Right half of a pistol handle, split on its middle plane. Origin: the wrist stem's axis, at the underside of the 24 mm wide head plate that closes the handle; sizes run back toward the palm, then down. The head's back edge is at 26; its side has an M2 insert at 17.6/3.7, 9.85 mm off the middle. Under the plate hang the trigger's lugs, of 3.8 mm radius round a hinge at -12.2/3.1, and the thumbstick on its board, which is 18.6 mm wide, runs from -3.5 to 23.8 and has its underside 7.5 down. The handle leans 40°. Its end face, centred at 69.4/74.3, enters a cup of 24.8 × 28.1 mm and holds an 8 × 3 magnet 2 mm forward of centre. A 1.6 mm circuit board, 17 × 49, stands on the middle plane with 2.2 mm holes 14 mm above and 15 mm below 37.5/36.3, along the lean. A 19.5 × 11.5 side button is centred on that point. The 15.2 mm wide trigger, pulled fully, ends with its back at 10.7/25.0 and must stop there. Hand pushes reach 8 N. 300 a year.

One half must locate a board, a button, a magnet and a trigger stop. Printed in PA12 powder, all of that comes in one piece, and 300 a year would not carry a mould.

The wall is 2 mm; the end is 4 mm thick to hold the magnet's pocket. Outside, the handle is 24 mm wide and 26.8 mm deep, which leaves play in the cup. A 2 mm chamfer round the end helps it in.

Half-posts reach in from the side and clamp the board against the other shell. Two 2 mm pegs pass through the board's holes into that shell and line up the halves. A 4.5 mm post behind the trigger takes the finger's force. The button's opening is 0.5 mm larger than the button.

A lug reaches over the other shell's floor, where one screw joins them at the bottom. At the top, the countersink for the head's screw lies 0.2 mm low, so tightening draws the rim up against the head and the handle does not rock.

The part in CadQuery (millimetres):

```python
"""Grip shell right. y = 0 on the stem's axis; z runs up, and the head plate's underside lies at z = 89.3."""

import cadquery as cq
from math import cos, radians, sin, tan

PILOT = 1.6  # for a 2 mm thread-forming screw
GRIP_W, GRIP_L, GRIP_R, GRIP_RAKE, GRIP_FOOT_Y, GRIP_WALL = 24, 35, 8, 40, 82, 2
BUTT_Z = 15
BUTT_EDGE = 2
DOCK_MAGNET = (8, 3)
TOP_Z, TOP_UNDER, TOP_BACK, TOP_FRONT, TOP_KNEE, TOP_R = 95.2, 89.3, 26, -8.6, -3.4, 4
HINGE = (-12.2, 86.2)
HINGE_R = 3.8
FORK_GAP = 15.8
TRIGGER_PULL = 12
TRIGGER_TOE = [(-1.5, 53), (2.4, 55.2), (5.6, 59.4)]
TRIGGER_BACK = [(5.8, 62), (1.8, 71.5), (-5, 79), (-9, 84.1)]
GUARD_W, GUARD_BOTTOM, GUARD_EDGE = 19, 57, [(-9.8, 82.2), (-5.8, 78.5), (1, 71), (5, 61), (3.4, 57)]
TRIGGER_POST_D = 4.5
TOP_BOARD_Z = 82.8
TOP_BOARD_T = 1
TOP_BOARD_Y = (-3.5, 23.8)
SIDE_SCREW = (17.6, 85.6)
SHELL_HOLE, SHELL_SINK, SHELL_DRAW = 2.4, 4.2, 0.2  # the shells' countersinks lie low, so that the screws draw their rims up tight against the head
BUTTON_Z = 53
BUTTON_SIZE = (19.5, 11.5)
GRIP_BOARD_T = 1.6
GRIP_PEGS = (-15, 14)
BUTT_SCREW = (-3, 6)
BUTT_LUG = (16.5, 5.5, 6)


def polar(r, angle):
    """A point r from the origin, turned by angle from +y."""
    return -r * sin(radians(angle)), r * cos(radians(angle))


RAKE = cq.Vector(0, -sin(radians(GRIP_RAKE)), cos(radians(GRIP_RAKE)))  # up along the grip


def on_grip(z):
    """The frame on the grip's middle line at height z: +z up along it, +y toward the palm."""
    return cq.Plane((0, GRIP_FOOT_Y - z * tan(radians(GRIP_RAKE)), z), (1, 0, 0), RAKE)


BUTT = on_grip(BUTT_Z)
BUTTON = cq.Plane(on_grip(BUTTON_Z).origin, RAKE, (1, 0, 0))  # seen from the side: +x up along the grip
TIP_LOW, TIP_HIGH = (cq.Vector(0, *p) - cq.Vector(0, *HINGE) for p in (TRIGGER_TOE[-1], TRIGGER_BACK[0]))  # the flat at the back of the trigger's tip
TRIGGER_POST = (
    cq.Location((0, *HINGE))
    * cq.Location((0, 0, 0), (1, 0, 0), TRIGGER_PULL)
    * cq.Location((TIP_LOW * 3 + TIP_HIGH) * 0.25 + (TIP_HIGH - TIP_LOW).normalized().cross(cq.Vector(1, 0, 0)) * (TRIGGER_POST_D / 2))
).toTuple()[0]


def grip_section(z, grow=0.0, back=0.0, back_r=GRIP_R):
    y = on_grip(z).origin.y
    section = (
        cq.Sketch()
        .rect(GRIP_W + 2 * grow, GRIP_L + back + 2 * grow / cos(radians(GRIP_RAKE)))
        .vertices(">Y")
        .fillet(back_r + grow)
        .reset()
        .vertices("<Y")
        .fillet(GRIP_R + grow)
        .reset()
        .moved(cq.Location((0, y + back / 2, z)))
    )
    return section.faces().val().outerWire()


def grip_body(grow):
    """The raked handle, which flares to the head's squarer back."""
    flare = TOP_BACK - on_grip(TOP_UNDER).origin.y - GRIP_L / 2
    rows = [(z, 0, GRIP_R) for z in (0, 15, 30, 45, 57, 67, 75)] + [(82, flare * 0.15, 6.8), (86, flare * 0.45, 5.4), (TOP_UNDER, flare, TOP_R)]
    body = cq.Solid.makeLoft([grip_section(z, grow, back, r) for z, back, r in rows])
    below = cq.Workplane(BUTT).workplane(offset=-grow * 2).rect(200, 200).extrude(-100)
    return cq.Workplane(obj=body).cut(below)


def head_room(grow=0.0):
    """Top plate and trigger lugs. grow: room round the lugs; the plate's underside is the shells' seat."""
    ahead, behind = [(HINGE[0] + y, HINGE[1] + z) for y, z in (polar(HINGE_R + grow, a) for a in (52, -132))]
    return (
        cq.Workplane("YZ")
        .polyline([ahead, behind, (TOP_KNEE + 1.5 * grow, TOP_UNDER), (TOP_BACK + 5, TOP_UNDER), (TOP_BACK + 5, TOP_Z), (TOP_FRONT, TOP_Z)])
        .close()
        .extrude(GRIP_W, both=True)
        .moveTo(*HINGE)
        .circle(HINGE_R + grow)
        .extrude(GRIP_W, both=True)
    )


def grip_hollow():
    """Both shells in one: handle, trigger guard, and the posts and seats inside."""
    guard = (
        cq.Workplane("YZ")
        .moveTo(*GUARD_EDGE[0])
        .spline(GUARD_EDGE[1:], includeCurrent=True)
        .lineTo(on_grip(GUARD_BOTTOM).origin.y - 6, GUARD_BOTTOM)
        .lineTo(5, GUARD_EDGE[0][1])
        .close()
        .extrude(GUARD_W / 2, both=True)
        .faces("<Z")
        .edges("|Y")
        .fillet(2.5)
    )
    trigger_slot = (
        cq.Workplane("YZ")
        .polyline([
            (-20, TOP_Z),
            (-20, GUARD_BOTTOM - 2),
            (7.5, GUARD_BOTTOM - 2),
            (9.5, GUARD_BOTTOM + 1.6),
            (16, GUARD_BOTTOM + 1.6),
            (16, 70),
            (-3, TOP_Z),
        ])
        .close()
        .extrude(FORK_GAP / 2, both=True)
    )
    # room for the head's board and the stick
    room = (
        cq.Workplane("XY", origin=(0, sum(TOP_BOARD_Y) / 2, TOP_BOARD_Z - TOP_BOARD_T - 0.3))
        .rect(GRIP_W - 2 * GRIP_WALL - 0.1, TOP_BOARD_Y[1] - TOP_BOARD_Y[0] + 0.5)
        .extrude(10)
        .edges("|Z and >Y")
        .fillet(3)
        .edges("|Z and <Y")
        .fillet(5.5)
    )
    grip = (
        grip_body(0)
        .faces(cq.selectors.DirectionMinMaxSelector(RAKE, False))
        .edges()
        .chamfer(BUTT_EDGE)
        .union(guard)
        .edges(cq.selectors.BoxSelector((-10, 4, 65), (10, 11, 77)))  # where the guard's sides meet the handle
        .fillet(6)
        .cut(grip_body(-GRIP_WALL))
        .cut(trigger_slot)
        .cut(head_room(0.15))
        .cut(room)
    )

    # post that takes the finger's force off the pulled trigger
    grip = grip.union(cq.Workplane("YZ").moveTo(*TRIGGER_POST[1:]).circle(TRIGGER_POST_D / 2).extrude((FORK_GAP + 2) / 2, both=True))

    # posts that clamp the grip board
    pegs = cq.Workplane(BUTTON).pushPoints([(z, 0) for z in GRIP_PEGS])
    grip = grip.union(pegs.circle(2.5).extrude((GRIP_W - GRIP_WALL) / 2, both=True))
    board = cq.Workplane(BUTTON).pushPoints([(z, 0) for z in GRIP_PEGS]).circle(3).extrude(GRIP_BOARD_T / 2, both=True)
    magnet = cq.Workplane(BUTT).moveTo(0, -2).circle((DOCK_MAGNET[0] + 0.2) / 2).extrude(DOCK_MAGNET[1] + 0.1)
    button = cq.Workplane(BUTTON).slot2D(BUTTON_SIZE[0] + 0.5, BUTTON_SIZE[1] + 0.5).extrude(GRIP_W, both=True)
    return grip.cut(board).cut(magnet).cut(button)


shell = grip_hollow().cut(cq.Workplane("YZ").rect(300, 300).extrude(-50))

# side screw
y, z = SIDE_SCREW
shell = shell.cut(cq.Workplane("YZ", origin=(GRIP_W / 2, y, z)).circle(SHELL_HOLE / 2).extrude(-4))
shell = shell.cut(
    cq.Workplane(obj=cq.Solid.makeCone(SHELL_SINK / 2, 0, SHELL_SINK / 2, cq.Vector(GRIP_W / 2, y, z - SHELL_DRAW), cq.Vector(-1, 0, 0)))
)

# pegs through the board into the other shell
shell = shell.union(
    cq.Workplane(BUTTON)
    .workplane(offset=GRIP_BOARD_T / 2)
    .pushPoints([(z, 0) for z in GRIP_PEGS])
    .circle(1)
    .extrude(-(GRIP_BOARD_T + 2.5))
)

# lug that reaches over the other shell's floor
shell = shell.union(
    cq.Workplane(BUTT)
    .workplane(offset=2 * GRIP_WALL)
    .center(BUTT_SCREW[0] - 2.8, BUTT_SCREW[1])
    .box(*BUTT_LUG, centered=(False, True, False))
)
shell = shell.cut(
    cq.Workplane(BUTT)
    .workplane(offset=0.1)
    .moveTo(*BUTT_SCREW)
    .circle(PILOT / 2)
    .extrude(2 * GRIP_WALL + BUTT_LUG[2])
)

result = shell
```
